- Keeps the windings of a 48 V motor off the steel. One goes into each end of the core; the rear one also carries a circuit board. z = 0 is the core's end face, + outward.
- Core: 38 mm long, ±0.25, 45 mm bore, twelve slots between parallel teeth 6 mm wide, mouths 2.5 mm. The slots run from 24 to 32.5 mm, measured from the axis along a tooth's middle; their bottoms are shallow Vs that reach 33.6 mm radius behind the mouths.
- Round the core's end, a shield with a 76 mm bore. At the front its floor is 13.5 mm away, and a bearing boss 46 mm across comes within 3.5 mm of the core, inside the coils. At the rear the floor is 15 mm away, and the pads for two cable glands (at 25° and -25°) come within 11.5 mm.
- Coils: one on each tooth, building up 3.3 mm over the end.
- Board, 1.6 mm thick, underside at z = 6.3: three 2.2 mm screws at 34.4 mm radius (60, 180, 300°), and two 2.4 mm guide holes at the same radius (120, 270°).
- Twelve 1 mm solder pins at 35 mm radius, behind the slots (15° and every 30°), tips at z = 9.1.
- 20,000 a year, both ends alike.

Slot liners, coil supports and board mounts come out of one mould as a single piece in flame-retardant PA6. Using it at both ends saves a second mould, though the front one's board mounts stay idle.

Twelve liners reach 18.5 mm into the slots. Two of them leave 1 mm in the middle of the core, so they never meet when the stack is short. Their wall is 0.95 mm at the core's face and thins to about 0.6 mm at the tip, since both sides have 0.5° of draft.

A 1 mm disc covers the core's end. Fences 5 mm high stand inside and outside each coil, above its 4.3 mm.

Three posts carry the board at 6.3 mm. Two pegs, 10.5 mm high, stand above the pins, so the board is already guided when it meets them. Each pin is pressed into a 0.9 mm hole in its own boss.

The model, in FreeCAD:

```python
"""Slot insulator. Lies on the end of the core at z = 0, and lines the slots half way."""

import FreeCAD as App
import Part
from FreeCAD import Vector
from math import cos, radians, sin, tan

DRAFT = 1.5
EDGE = 1
MOUTH = 0.3
SLOTS = 12
STATOR_BORE_R, TOOTH_TIP, SLOT_BOTTOM, TOOTH_W, SLOT_OPENING = 22.5, 24, 32.5, 6, 2.5
LINER_PLAY, LINER_T, LINER_L, LINER_DRAFT = 0.15, 0.95, 18.5, 0.5
INSULATOR_R, INSULATOR_T, FENCE_H, FENCE_T, FENCE_W = 37.3, 1, 5, 1.2, 9
POST_R, POST_ANGLES, POST_D, POST_H, POST_PILOT = 34.4, (60, 180, 300), 4.8, 6.3, 1.7
PEG_ANGLES = (120, 270)
PEG_D = 2.2
PEG_H = 10.5
PIN_R = 35
PIN_D = 1
PIN_FOOT = 0.6
PIN_PRESS = 0.1
PIN_BOSS_D = 3.2
PIN_BOSS_H = 3.4
PIN_SINK_ANGLE = 82


def polar(r, angle):
    return r * cos(radians(angle)), r * sin(radians(angle))


def lean(height, angle=DRAFT):
    """How far a drafted wall leans over that height."""
    return height * tan(radians(angle))


def outline(*corners, inset=0, z=0):
    """A closed outline through counterclockwise corners (x, y), or (x, y, radius) where they are rounded."""
    points = [Vector(corner[0], corner[1], z) for corner in corners]
    spans = []
    for k, corner in enumerate(corners):
        before = (points[k] - points[k - 1]).normalize()
        after = (points[(k + 1) % len(points)] - points[k]).normalize()
        # inward normals of the two sides that meet here
        a, b = Vector(-before.y, before.x, 0), Vector(-after.y, after.x, 0)
        inward = (a + b) * (1 / (1 + a.dot(b)))
        if len(corner) > 2:
            centre = points[k] + inward * corner[2]
            r = corner[2] - inset
            spans.append([centre - a * r, centre - (a + b).normalize() * r, centre - b * r])
        else:
            spans.append([points[k] + inward * inset])
    edges = []
    for k, span in enumerate(spans):
        edges.append(Part.LineSegment(spans[k - 1][-1], span[0]).toShape())
        if len(span) > 1:
            edges.append(Part.Arc(*span).toShape())
    return Part.Wire(edges)


def pad_corners(x, y, radius=EDGE):
    """A rounded rectangle between two x and two y."""
    return [(x[0], y[0], radius), (x[1], y[0], radius), (x[1], y[1], radius), (x[0], y[1], radius)]


def turned(*corners):
    """The solid of a half section (radius, z) about z."""
    section = outline(*corners).rotated(Vector(0, 0, 0), Vector(1, 0, 0), 90)
    return Part.Face(section).revolve(Vector(0, 0, 0), Vector(0, 0, 1), 360)


def drafted(corners, height, angle=DRAFT):
    """A boss, rib or pocket: the outline raised along z with draft."""
    return Part.makeLoft([outline(*corners), outline(*corners, inset=lean(height, angle), z=height)], True, True)


def boss(d, height, angle=DRAFT, edge=EDGE):
    """A round boss or core pin, d across at its rounded tip."""
    return turned((0, 0), (d / 2 + lean(height, angle), 0), (d / 2, height, edge), (0, height))


def on_circle(r, angles):
    return [polar(r, angle) for angle in angles]


def evenly(count, start=0):
    return [start + k * 360 / count for k in range(count)]


def around(shape, angles):
    """Copies of the shape, turned about z."""
    return [shape.rotated(Vector(0, 0, 0), Vector(0, 0, 1), angle) for angle in angles]


def placed(shape, points):
    """Copies of the shape, moved to each (x, y)."""
    return [shape.translated(Vector(x, y, 0)) for x, y in points]


POSTS_AT, PEGS_AT = on_circle(POST_R, POST_ANGLES), on_circle(POST_R, PEG_ANGLES)
PINS_AT = on_circle(PIN_R, evenly(SLOTS, 180 / SLOTS))


def slot_corners(inset=0.0):
    """A stator slot along x, between two parallel-sided teeth; its last and first corner lie in the opening."""
    half = radians(180 / SLOTS)
    tip, bottom, flank = TOOTH_TIP + inset, SLOT_BOTTOM - inset, TOOTH_W / 2 + inset
    side = [(along * cos(half) + flank * sin(half), flank * cos(half) - along * sin(half), max(1.2 - inset, 0.4)) for along in (tip, bottom)]
    middle = [(bottom / cos(half), 0), *((x, -y, r) for x, y, r in reversed(side))]
    lip = (tip + sin(half) * SLOT_OPENING / 2) / cos(half) - tan(half) * SLOT_OPENING
    return [(lip, -SLOT_OPENING / 2), *side, *middle, (lip, SLOT_OPENING / 2)]


def insulator_window():
    """The room for the wire in one slot, with its opening toward the bore; it widens toward the liner's tip."""
    inner = slot_corners(LINER_PLAY + LINER_T - lean(LINER_L, LINER_DRAFT))
    mouth = STATOR_BORE_R - 1.5
    section = [(mouth, -SLOT_OPENING / 2 - 0.2), (inner[0][0], -SLOT_OPENING / 2 - 0.2), *inner[1:-1], (inner[0][0], SLOT_OPENING / 2 + 0.2), (mouth, SLOT_OPENING / 2 + 0.2)]
    return drafted(section, LINER_L + INSULATOR_T, LINER_DRAFT).translated(Vector(0, 0, -LINER_L))


fence = TOOTH_TIP + LINER_PLAY + LINER_T - FENCE_T
back = SLOT_BOTTOM - LINER_PLAY - LINER_T + 0.1
on_plate = Vector(0, 0, INSULATOR_T)

insulator = turned((STATOR_BORE_R + 0.4, 0), (INSULATOR_R, 0), (INSULATOR_R - lean(INSULATOR_T), INSULATOR_T), (STATOR_BORE_R + 0.4 + lean(INSULATOR_T), INSULATOR_T))
slot_angles = evenly(SLOTS, 180 / SLOTS)
liner = drafted(slot_corners(LINER_PLAY), LINER_L, LINER_DRAFT).rotated(Vector(0, 0, 0), Vector(1, 0, 0), 180)
insulator = insulator.fuse(around(liner, slot_angles)).removeSplitter()
insulator = insulator.cut(around(insulator_window(), slot_angles)).removeSplitter()

# fences keep the coil ends in; three posts carry the board, two pegs guide it, and twelve bosses hold the terminal pins
raised = []
for x, w in ((fence - 0.1, FENCE_W), (back, FENCE_W + 4)):
    pad = drafted(pad_corners((x, x + FENCE_T), (-w / 2, w / 2), 0.4), FENCE_H - INSULATOR_T, LINER_DRAFT)
    raised += around(pad.translated(on_plate), evenly(SLOTS))

post = boss(POST_D, POST_H - INSULATOR_T, LINER_DRAFT, 0.3).translated(on_plate)
pilot = boss(POST_PILOT, POST_H - INSULATOR_T + 0.2, LINER_DRAFT, 0.2)
pilot = pilot.rotated(Vector(0, 0, 0), Vector(0, 1, 0), 180).translated(Vector(0, 0, POST_H))
raised += placed(post, POSTS_AT)

peg = turned((0, 0), (PEG_D / 2 + lean(PEG_H, LINER_DRAFT), 0), (PEG_D / 2, PEG_H - EDGE), (PEG_D / 6, PEG_H), (0, PEG_H))
raised += placed(peg, PEGS_AT)

pin_boss = boss(PIN_BOSS_D, PIN_BOSS_H - INSULATOR_T, LINER_DRAFT, 0.3).translated(on_plate)
pin_r, sink_r = (PIN_D - PIN_PRESS) / 2, PIN_D / 2 + MOUTH
sink_depth = (sink_r - pin_r) / tan(radians(PIN_SINK_ANGLE / 2))
pin_hole = turned((0, PIN_FOOT), (pin_r, PIN_FOOT), (pin_r, PIN_BOSS_H - sink_depth), (sink_r, PIN_BOSS_H), (0, PIN_BOSS_H))
raised += placed(pin_boss, PINS_AT)

insulator = insulator.fuse(raised).removeSplitter()
insulator = insulator.cut(placed(pilot, POSTS_AT) + placed(pin_hole, PINS_AT)).removeSplitter()

result = insulator
Part.show(result)
```
